To track the belt, a fitter turns an M10 screw that shifts one end of a snub roller by 5 mm each way. The screw runs in a threaded block on the roller's sliding end plate. We need the fixed stop that holds the screw lengthwise.

- It stands on the flat outer face of the conveyor's end frame, 34 mm from the roller's axis at mid-travel.
- The screw runs parallel to that face, 17.5 mm from it.
- The screw's head bears on one side of the stop and a nut on the other; both are 16 mm across flats.
- Force along the screw: about 110 N, from 900 × (1 − cos 31.7°) / 2 = 67 N of belt pull and some 45 N of friction.
- The sliding plate must come off outward, away from the frame, with the screw still in its block.
- Indoors; 300 a year.

The sliding plate has to come away with its screw, so the stop is a fork that opens outward instead of a plate with a closed hole. Once the nut is slackened, the screw lifts straight out.

It is a piece of 6.35 mm S235, laser-cut, welded on edge to the frame and powder coated with it.

- **Slot:** 11 mm wide for the M10 screw. Its round bottom is centred 17.5 mm from the frame, so the screw lies on its axis with 0.5 mm of play round it.
- **Width:** 32 mm, which leaves a 10.5 mm prong on each side for head and nut to bear on.
- **Height:** 26 mm, so the prongs reach 8.5 mm past the screw's axis.

Bending at the foot is 110 × 17.5 / 215 mm³ = 9 MPa. The two outer corners are rounded to 3 mm, as a fitter's hand works beside them.

The part in OpenSCAD (millimetres):

```openscad
// Jack lug. Welded on the outer face of the conveyor's end frame. The screw lies in its fork.
// The origin is on the screw's axis, in the lug's face toward the roller; y points away from the frame.

$fn = 96;

PLATE_MID = 6.35;
PLATE_CORNER = 3;
BOLT_HOLE = 11;
KEEPER = 22.225;
JACK_LUG = [32, 26];
JACK_OUT = PLATE_MID + KEEPER / 2; // the screw's axis, from the end frame's outer face

width = JACK_LUG[0];
height = JACK_LUG[1];

// The plate, with its two outer corners rounded.
module blank() {
    hull() {
        translate([-width / 2, -JACK_OUT])
            square([width, height - PLATE_CORNER]);
        for (side = [-1, 1])
            translate([side * (width / 2 - PLATE_CORNER), height - JACK_OUT - PLATE_CORNER])
                circle(r = PLATE_CORNER);
    }
}

// The fork's slot, from the screw's axis out through the open end.
module slot() {
    hull()
        for (y = [0, height])
            translate([0, y])
                circle(d = BOLT_HOLE);
}

module lug() {
    linear_extrude(height = PLATE_MID)
        difference() {
            blank();
            slot();
        }
}

lug();
```
